This is the hand lever that sends a cardboard toy arm forward. Two identical layers lie face to face and turn together; design one layer.

Take the pivot as datum, with x along the lever. A plastic post with a 5 mm barrel passes through at x = 0, and a second one at x = 48 drives the arm through a link. Both have 12 mm heads on the outer face. A child pushes with the fingers at x = 100, with up to 10 N square to the lever. At the end of the stroke a stop holds both posts while the hand still pushes.

The lever swings 81°, outside the tower's wall, and nothing limits its outline. It must turn freely on the fitted posts. Dry indoor use. We need 40,000 layers a year, two for each arm.

The worst place is the driven post. The hand acts 52 mm beyond it, so the moment there is 10 × 52 = 520 N mm. A strip 30 mm wide in two layers of 1.5 mm card, less the hole, has a section modulus of about 447 mm³. That gives 1.2 MPa averaged over the thickness.

The same 30 mm makes a paddle for a child's fingers. Both ends are full rounds, so there is no corner to dog-ear, and the pivot hole has 12 mm of board all round.

The holes are 5.3 mm, for free turning on a 5 mm barrel. The flutes run lengthwise, across the line on which the lever would otherwise crease. The outline is symmetrical about its length, so one steel-rule die cuts both layers and either face may lie outward.

CAD program (OpenSCAD, mm):

```openscad
// Reach lever.

$fn = 96;

T = 1.5;
LEVER_W = 30;
PIVOT_D = 5.3;
REACH_LEVER_L = 100;
CRANK = 48;

eps = 0.01;

// Two rounds, joined by their tangents.
module bar(length, r) {
    hull()
        for (x = [0, length])
            translate([x, 0])
                circle(r);
}

module make_strip(length, width, pivots) {
    difference() {
        linear_extrude(T)
            bar(length, width / 2);
        for (x = pivots)
            translate([x, 0, -eps])
                cylinder(d = PIVOT_D, h = T + 2 * eps);
    }
}

make_strip(REACH_LEVER_L, LEVER_W, [0, CRANK]);
```
